The lip seal at the foot of a robot's shoulder cannot run on the base itself, which is an aluminium casting and may have pores. Give it a track of its own.

The base has a machined collar, 194 mm across and 9 mm high, standing on a flat deck. The seal is 200 × 220 × 7 mm. It sits in the shoulder, from 1.5 to 8.5 mm above the deck, and turns round the collar at up to 315°/s, through ±170°. Coolant spray and grit reach it from outside (IP65). The track must not creep round or leak underneath. 800 a year.

Between the 194 mm collar and the 200 mm lip there is room for a wall of only 3 mm, so screws are out and the ring is pressed on. Its bore is 193.92 mm. The stretch of 0.08 / 194 puts about 28 MPa into the aluminium, which 6061-T6 bears easily, and the ring grows with the base when it warms. Metal pressed on a cast collar is not watertight by itself, so flange sealant goes on the collar and on the deck under the ring before it is pressed down.

Bore and track are turned in one chucking, so they are concentric. The lip slides at 5.5 rad/s × 0.1 m = 0.55 m/s with grit about, and bare aluminium would score. The track is therefore polished and hard-anodised.

The ring is 9 mm high, like the collar. Slim chamfers at both outer edges lead the lip on without cutting it, and leave a track 7 mm high. Both ends are alike, so it cannot be fitted upside down.

The part in FreeCAD (millimetres):

```python
"""J1 seal ring."""

import FreeCAD as App
import Part
from FreeCAD import Vector

LEAD_IN = 0.5
RING_PRESS = 0.08  # interference of the hard-anodised rings that the lip seals run on
J1_SEAL, J1_COLLAR_D, J1_COLLAR = (200, 220, 7), 194, 9


def turn(profile):
    """Revolves a profile of (radius, height) about the z axis."""
    points = [Vector(r, 0, z) for r, z in profile]
    face = Part.Face(Part.makePolygon(points + points[:1]))
    return face.revolve(Vector(0, 0, 0), Vector(0, 0, 1), 360)


SEAL_RINGS = {1: (J1_COLLAR_D - RING_PRESS, J1_SEAL[0], J1_COLLAR)}


def seal_ring_profile(axis):
    bore, outside, height = SEAL_RINGS[axis]
    r0, r1, c = bore / 2, outside / 2, LEAD_IN
    return [(r0 + c, height), (r1 - c, height), (r1, height - 2 * c), (r1, 2 * c), (r1 - c, 0), (r0 + c, 0), (r0, c), (r0, height - c)]


profile = seal_ring_profile(1)

result = turn(profile)
Part.show(result)
```
